A robot's gripper lines run forward from the elbow along a round rod. They need holders that keep them off the rod and lead them toward the wrist.

- The rod is Ø25, smooth and 196 mm long.
- A bundle of lines up to 24 mm across must pass through freely, 60 to 75 mm from the rod's axis.
- The fitter sets each holder anywhere along the rod and at any angle round it, with a hex key only. It must then stay put.
- The lines pull with up to 25 N, in any direction.
- They slide a little as the wrist moves, so the support should be wide along the bundle.
- Two holders go on each robot, so 800 a year.

Two parallel holes in one block do this job: one for the rod, one for the lines. I mill it from 24 mm plate in 6061-T6. The full thickness gives the lines a wide bearing and the rod a long grip.

The rod's hole is Ø25.1, a sliding fit. The eye is Ø26, 66 mm away. An M8 set screw comes in from the back, opposite the eye, and presses on the rod, so place and angle are set with one key.

A pull of 25 N at 66 mm tries to turn the hanger with 1.65 Nm. At a friction of 0.15 on both sides of the rod, the screw needs 1.65/(0.15 × 0.025) = 440 N, which an M8 gives easily.

The outline follows the holes: 52 wide at the rod, 28 at the neck and 48 round the eye, where 11 mm of wall remain. Outer corners are well rounded.

So are the eye's two mouths, with a radius of 3 mm: lines that slide over sharp edges under 25 N would chafe through. This still leaves the lines 18 mm of straight bore, and the eye 8 mm of wall at each face.

The model, in CadQuery:

```python
"""Hose hanger."""

import cadquery as cq


def mirrored(half):
    """A closed outline from its half on the +y side, given from +x to -x."""
    return half + [(c[0], -c[1], *c[2:]) for c in reversed(half)]


ROD_D = 25
HANGER_R, HANGER_REACH, HANGER_THICK, HANGER_EYE = 26, 66, 24, 26
HANGER_MOUTH = 3  # radius at both mouths of the eye, so that sliding lines don't chafe
HANGER_TAP = 8

HANGER_OUTLINE = mirrored([
    (HANGER_REACH + 24, 24, 22),
    (HANGER_REACH - 24, 24, 8),
    (HANGER_REACH - 32, 14, 6),
    (HANGER_R, 14, 6),
    (HANGER_R - 8, HANGER_R, 10),
    (-HANGER_R, HANGER_R, 18),
])

# Body, with its corners rounded
body = cq.Workplane("XY").polyline([(x, y) for x, y, r in HANGER_OUTLINE]).close().extrude(HANGER_THICK)
for x, y, r in HANGER_OUTLINE:
    body = body.edges(cq.selectors.NearestToPointSelector((x, y, HANGER_THICK / 2))).fillet(r)

# Rod bore and eye
body = (
    body.faces(">Z").workplane(origin=(0, 0, 0))
    .hole(ROD_D + 0.1)
    .moveTo(HANGER_REACH, 0)
    .hole(HANGER_EYE)
)

# Tapped hole from the back into the rod bore
tap = (
    cq.Workplane("YZ", origin=(-HANGER_R, 0, HANGER_THICK / 2))
    .circle(HANGER_TAP / 2)
    .extrude(HANGER_R - ROD_D / 2 + 1)
)
body = body.cut(tap)

result = (
    body.edges("%CIRCLE")
    .filter(lambda e: abs(e.radius() - HANGER_EYE / 2) < 0.01)
    .fillet(HANGER_MOUTH)
)
```
